One identical contact presses on each end of a CR2 cell and feeds a motor that draws 0.53 A at stall. Two per unit: 1,000,000 a year.

Datum: bay floor, y 0 upward; x 0 on the cell's axis; mm.

- Cell: 15.6 diameter, axis at y 8.6, length 26 to 27. With the longest cell its end is 2.2 from the backing ribs.
- Holder: plastic slot 9.3 wide and 0.5 thick, up to y 9.8, open at the top. Its front lips leave 4.4 free in the middle.
- Backing ribs: 1.25 wide at x +-3, up to y 17.4.
- Cover: keeps the part below y 19.
- Lead: 0.6 diameter, soldered on before fitting, near the floor and between the ribs.

Press with at least 2 N on the shortest cell and about 5 N on the longest. It has to stay put when the parcel drops, and through yearly cell changes.

Spring and conductor are one strip here: 0.4 mm spring steel, stamped in a progressive die and nickel-plated for a lasting contact.

The plate is 9 x 18.8 mm. A leaf 3.6 mm wide is cut free inside it and hangs from a root 16.7 mm up, so it passes between the holder's lips. Its rounded crest meets the cell 1.5 mm below the axis, and the tail turns back so that a cell going in from above can't catch it.

The longest cell holds the leaf at 11 degrees to the plate. Made to that shape, it would press on this cell with 0 N and miss a centred 26 mm cell by 0.5 mm at each end. So the free leaf is bent 6.5 degrees further out at its root, to 17.5 degrees, with its length unchanged. That brings the free crest 1.04 mm further out: the longest cell presses it back by all of this, a centred 26 mm cell by 0.54 mm.

From root to crest is 9.6 mm. At 5 N the root sees 5 x 9.6/(3.6 x 0.4^2/6) = 500 MPa, which spring steel bears. The plate's sides bend too, which softens the spring. The 2.4 N estimated for a 26 mm cell is to be tested.

A barb of 0.3 mm on each edge bites into the slot. The lead goes into a 0.8 mm hole near the foot.

CAD program (CadQuery, mm):

```python
"""Cell contact. Flat on z = 0 with its foot on y = 0; the leaf stands out toward +z, drawn free, with no cell in."""

import math
import cadquery as cq

TAPE_T = 1
FLOOR_T = 1.2
FLOOR_Z = TAPE_T + FLOOR_T
CELL_Z = 10.8
STRIP_T, CONTACT_W, CONTACT_H, CONTACT_STAND, CREST_DROP = 0.4, 9, 18.8, 1.8, 1.5
LEAF_W, LEAF_GAP, LEAF_ANGLE, LEAF_BACK, LEAF_TAIL, LEAF_BEND_R = 3.6, 0.6, 11, 16, 1.4, 1.6  # both angles as the longest cell holds the leaf
LEAF_FREE = 6.5  # degrees by which the free leaf is bent further out at its root
BARB, BARB_AT, BARB_L, SOLDER_HOLE_D, SOLDER_HOLE_AT = 0.3, 4, 1.5, 0.8, 0.9


def leaf_run():
    """Straight length of the contact's leaf as the longest cell holds it, and the height of its root above the contact's foot."""
    angle, turn = math.radians(LEAF_ANGLE), 2 * LEAF_BEND_R + STRIP_T
    straight = (CONTACT_STAND - turn * (1 - math.cos(angle))) / math.sin(angle)
    return straight, CELL_Z - CREST_DROP - FLOOR_Z + turn * math.sin(angle) + straight * math.cos(angle)


def leaf_blank_length():
    """From the leaf's root to its tip, in the flat."""
    return leaf_run()[0] + LEAF_TAIL + math.radians(2 * LEAF_ANGLE + LEAF_BACK) * (LEAF_BEND_R + 0.43 * STRIP_T)


def contact_side():
    """The right edge of the contact from foot to head, with its barb."""
    side = CONTACT_W / 2
    return [(side, 0), (side, BARB_AT), (side + BARB, BARB_AT + BARB_L), (side, BARB_AT + BARB_L + BARB), (side, CONTACT_H)]


def leaf_point(start, across, along, angle):
    """The point reached from start by going across and along a leaf that rises at the angle toward its tip."""
    return (
        start[0] + across * math.sin(angle) - along * math.cos(angle),
        start[1] + across * math.cos(angle) + along * math.sin(angle),
    )


straight, root = leaf_run()
window_l = leaf_blank_length() + LEAF_GAP + STRIP_T

plate = (
    cq.Workplane("XY")
    .polyline(contact_side() + [(-x, y) for x, y in reversed(contact_side())])
    .close()
    .extrude(STRIP_T)
    .edges("|Z and (<Y or >Y)")
    .fillet(LEAF_GAP / 2)
    .faces(">Z")
    .workplane(origin=(0, 0, 0))
    .moveTo(0, root + STRIP_T - window_l / 2)
    .rect(LEAF_W + 2 * LEAF_GAP, window_l)
    .cutThruAll()
    .moveTo(0, SOLDER_HOLE_AT)
    .hole(SOLDER_HOLE_D)
)

middle = LEAF_BEND_R + STRIP_T / 2
inner, outer = LEAF_BEND_R, LEAF_BEND_R + STRIP_T
rise = math.radians(LEAF_ANGLE + LEAF_FREE)
tail = rise - math.radians(LEAF_ANGLE + LEAF_BACK)
over = (rise + tail) / 2
# What the free bend adds comes off the straight, so that the blank keeps its length
leaf_l = straight - math.radians(LEAF_FREE) * middle
bend = (root, outer)  # centres of the two bends
crest = leaf_point(bend, -2 * middle, leaf_l, rise)

leaf = (
    cq.Workplane("YZ")
    .moveTo(root + STRIP_T, 0)
    .lineTo(root, 0)
    .threePointArc(leaf_point(bend, -outer, 0, rise / 2), leaf_point(bend, -outer, 0, rise))
    .lineTo(*leaf_point(crest, inner, 0, rise))
    .threePointArc(leaf_point(crest, inner, 0, over), leaf_point(crest, inner, 0, tail))
    .lineTo(*leaf_point(crest, inner, LEAF_TAIL, tail))
    .lineTo(*leaf_point(crest, outer, LEAF_TAIL, tail))
    .lineTo(*leaf_point(crest, outer, 0, tail))
    .threePointArc(leaf_point(crest, outer, 0, over), leaf_point(crest, outer, 0, rise))
    .lineTo(*leaf_point(bend, -inner, 0, rise))
    .threePointArc(leaf_point(bend, -inner, 0, rise / 2), (root, STRIP_T))
    .lineTo(root + STRIP_T, STRIP_T)
    .close()
    .extrude(LEAF_W / 2, both=True)
)

result = plate.union(leaf)
```
